The front bumper of an inspection vehicle hangs on two round arms, and each arm needs a seat welded to the flat aluminium front wall; that makes 120 seats a year. The arm's flange is 64 mm across and 8 mm thick, with four countersunk M4 × 18 screws on a 36 mm square. On the axis of one of the two seats, which are to be alike, a cable bushing with a 16 mm hexagon is screwed into the wall, and a socket spanner must reach it with the seat in place. A ring 312 mm across is already welded to the wall with a 12 mm fillet; its axis lies 130 mm inward of each seat's axis and 147 mm above it. The wall's lower edge lies 31 mm below the seats' axes. If the vehicle pushes against an obstacle at one end of the bumper, a single arm passes on up to 4.7 kN.

The seat gives the screws threads that don't pierce the pressure-tight wall. Past the 8 mm flange each M4 screw has 10 mm left, so the boss is 12 mm thick and the threads run right through it. The screws engage over 2.5 diameters and end 2 mm short of the wall.

The outside matches the flange at 64 mm. A 24 mm hole in the middle takes the 16 mm hexagon, 18.5 mm over its corners, and a thin-walled socket. The push spreads over what the bevel leaves of the back face: 4700 / 2566 mm² = 1.8 MPa, so strength decides nothing here.

Turning from 6061 bar and parting off suits a ring, the bevel is one cut on a mill, and the alloy welds to the wall. The M4 holes are tapped before welding, while a tap can still run right through, and are cleared with a tap afterwards. The outer edge is broken by 0.5 mm.

Without a bevel the seat doesn't lie flat on the wall. Its axis is √(130² + 147²) = 196.2 mm from the ring's, which leaves 196.2 − 156 − 32 = 8.2 mm between them for a 12 mm fillet. So the seat has a straight bevel of 6 mm × 45° milled on its back edge, square to the diagonal through one screw hole; that hole is turned toward the ring when the seat is welded on. The bevel clears the fillet by 1.3 mm and opens only the last 1.5 mm of that thread, which no screw reaches.

The seat also hangs 1 mm over the wall's lower edge, so the weld leaves out the bottom as well as the bevel. A 5 mm fillet on the rest of the rim is over 100 mm long and has a throat of 3.5 mm; even the whole push would put only 4700 / 350 mm² = 13 MPa on it.

CAD program (build123d, mm):

```python
"""Bumper boss."""

from build123d import *

SIDES = (-1, 1)
EDGE = 0.5
BUMPER_FLANGE_D = 64
BUMPER_SCREWS = 36
BUMPER_BOSS_H = 12
BUMPER_BOSS_BEVEL = 6  # clears the fillet of the ring beside the seat
EDGE_ENTRY_ROOM = 24
UP = (Align.CENTER, Align.CENTER, Align.MIN)


def square_of(width, height=None):
    return [(x * width / 2, y * (height or width) / 2) for x in SIDES for y in SIDES]


def on(z, points):
    """Places on a face that looks up."""
    return Locations(*[(x, y, z) for x, y in points])


def rims(part, d, z):
    """The round edges of that diameter at that height."""
    return [e for e in part.edges().filter_by(GeomType.CIRCLE) if abs(2 * e.radius - d) < 1e-3 and abs(e.arc_center.Z - z) < 1e-3]


with BuildPart() as seat:
    Cylinder(BUMPER_FLANGE_D / 2, BUMPER_BOSS_H, align=UP)
    chamfer(rims(seat, BUMPER_FLANGE_D, BUMPER_BOSS_H), EDGE)
    Hole(EDGE_ENTRY_ROOM / 2)  # room for the line bushing and its socket spanner
    with on(0, square_of(BUMPER_SCREWS)):
        Hole(4 / 2)
    # straight bevel on the back edge, square to the diagonal through one screw hole
    with Locations(Rot(0, 0, 45) * Pos(BUMPER_FLANGE_D / 2 - BUMPER_BOSS_BEVEL, 0, 0) * Rot(0, 135, 0)):
        Box(BUMPER_FLANGE_D, BUMPER_FLANGE_D, BUMPER_BOSS_BEVEL, align=UP, mode=Mode.SUBTRACT)

result = seat.part
```
